This part closes the front of a robot's forearm joint and carries a 100 x 120 x 8 lip seal that runs on the reducer's 100 mm output. Datum: the aluminium housing's front face, on the joint's axis, z forward. The housing has a 148 mm bore to centre on and eight M4 threads on a 158 circle, the first at 22.5 degrees. The reducer's fixed nose, 112 across, stands out to z = 6. Inside the bore, the heads of its eight M6 screws, on a 134 circle, reach to z = -3. From z = 17 a disc of 152 mm turns with the forearm. For setting the joint's zero, a gauge is screwed to the rim with two M5, 12 mm apart side by side, at 180 degrees and z = 8. The seal keeps grease in and dust out; there is no other load. It hangs far out on the arm, so keep it light. 400 a year.

The length adds up from the neighbours: 6 mm of reducer nose, 0.5 mm of air, 8 mm of seal and a 1.5 mm lip in front of it make 16 mm. That leaves 1 mm to the turning disc.

Aluminium 6061-T6 is light and strong enough for the gauge's threads, and the ring is turned from tube. A spigot of 147.85 mm, 2.5 mm long, centres it in the housing and stays 0.5 mm clear of the reducer's screw heads. The spigot has 0.15 mm of play and doesn't seal, so flange sealant goes between ring and housing face, inside the screws. The 120 mm seat runs through from the back, so the seal is pressed in from there against the lip, which is open to 108 mm. Spigot and seat are cut in one chucking, because the seal must run true to the output.

Outside it measures 168 mm. The screw heads reach in to a radius of 75.5 mm, just under the disc's 76, so they are sunk 4.5 mm deep. Two M5 holes, 7 mm deep, sit in the rim between screws.

The model, in OpenSCAD:

```openscad
// Seal ring.

$fn = 96;

PITCH = 0.5 + 0.3;                      // of M5
TAP_DRILL = 4.2;                        // for M5
CLEAR = 4.5;                            // for M4
POINT = 140;                            // of the drills on the mill
JIG_POINT = 118;                        // of the drills in a jig

R4_FLANGE = 147;
R4_OUT = 100;
ROLL_SEAL = [100, 120, 8];
GAUGE_STEP = 6;
SEAL_RING_D = 168;
SEAL_RING_T = 16;
SEAL_RING_SPIGOT = 2.5;
SEAL_RING_PLAY = 0.15;                  // in a milled bore

SEAL_RING_PILOT = R4_FLANGE + 1 - SEAL_RING_PLAY;
SEAL_RING_OUTSIDE = [
    [SEAL_RING_PILOT / 2 - 0.5, -SEAL_RING_SPIGOT],
    [SEAL_RING_PILOT / 2, 0.5 - SEAL_RING_SPIGOT],
    [SEAL_RING_PILOT / 2, 0],
    [SEAL_RING_D / 2, 0],
    [SEAL_RING_D / 2, SEAL_RING_T - 1],
    [SEAL_RING_D / 2 - 1, SEAL_RING_T]
];
SEAL_RING_LIP = 1.5;
SEAL_RING_INSIDE = [
    [R4_OUT / 2 + 4, SEAL_RING_T],
    [R4_OUT / 2 + 4, SEAL_RING_T - SEAL_RING_LIP],
    [ROLL_SEAL[1] / 2, SEAL_RING_T - SEAL_RING_LIP],
    [ROLL_SEAL[1] / 2, 1 - SEAL_RING_SPIGOT],
    [ROLL_SEAL[1] / 2 + 1, -SEAL_RING_SPIGOT]
];

eps = 1;

// A bolt circle.
module circle_of(count, d, start = 0) {
    for (k = [0 : count - 1])
        rotate([0, 0, start + 360 * k / count])
            translate([d / 2, 0, 0])
                children();
}

// A drilled hole down from z = 0; depth is that of the full size.
module drilled(d, depth, point) {
    rotate_extrude()
        polygon([
            [0, -depth - d / 2 / tan(point / 2)],
            [d / 2, -depth],
            [d / 2, eps],
            [0, eps]
        ]);
}

// A flat counterbore down from z = 0.
module sink(d, depth) {
    translate([0, 0, -depth])
        cylinder(d = d, h = depth + eps);
}

module tapped(d, depth) {
    drilled(TAP_DRILL, depth + 1.6 * PITCH, JIG_POINT);
    sink(d, depth);
}

module seal_ring_holes() {
    translate([0, 0, SEAL_RING_T])
        circle_of(8, 158, 22.5) {
            union() {
                // screws
                drilled(CLEAR, SEAL_RING_T + 0.5, POINT);
                // screw heads
                sink(7.5, 4.5);
            }
        }
}

// Two holes in a rim for the zeroing gauge.
module gauge_holes(d, z) {
    for (y = [-GAUGE_STEP, GAUGE_STEP])
        translate([-d / 2, y, z])
            rotate([0, -90, 0])
                tapped(5, 7);
}

difference() {
    rotate_extrude($fn = 384)
        polygon(concat(SEAL_RING_OUTSIDE, SEAL_RING_INSIDE));
    seal_ring_holes();
    gauge_holes(SEAL_RING_D, SEAL_RING_T / 2);
}
```
